Please specify the label that carries the electrical warning beside the motor of a wall-mounted switch unit.

It goes on the upper wall of the motor's steel frame, which is powder coated and faces upward between two breakers. The flat part of that wall is 76 mm wide and 54.8 mm high; beyond it the steel bends away. The breakers stand 2 mm from the frame's ends.

The label is put on before the frame is fitted to the unit. It has to stay flat and readable for the unit's life indoors, with dust and some warmth from the motor, and it carries no load. It must not conduct, as live terminals are close by. We build 20,000 units a year, with one label in each.

A printed film is enough here, since nothing loads or rubs the label. I chose adhesive polyester, 0.2 mm thick. It doesn't conduct, and it keeps its size in the motor's warmth, where paper would take up damp and lift. The ground colour is yellow, as expected of a warning.

The label is 74 x 36 mm. The width uses nearly the whole wall and leaves 1 mm at each end, so a label set slightly off still doesn't hang over the edge toward a breaker. The height fits within the 54.8 mm flat, which keeps the film off the bends, where it would peel.

Its corners have a 1 mm radius, because sharp corners are the first to lift.

A steel-rule die cuts the outline. The shape is a plain rectangle, and such a die is cheap and accurate enough for it.

The part in CadQuery (millimetres):

```python
"""Warning label."""

import cadquery as cq

FILM = 0.2  # thickness
FRAME_W = 76

w = FRAME_W - 2
h = 36

result = cq.Workplane("XY").rect(w, h).extrude(FILM).edges("|Z").fillet(1)
```
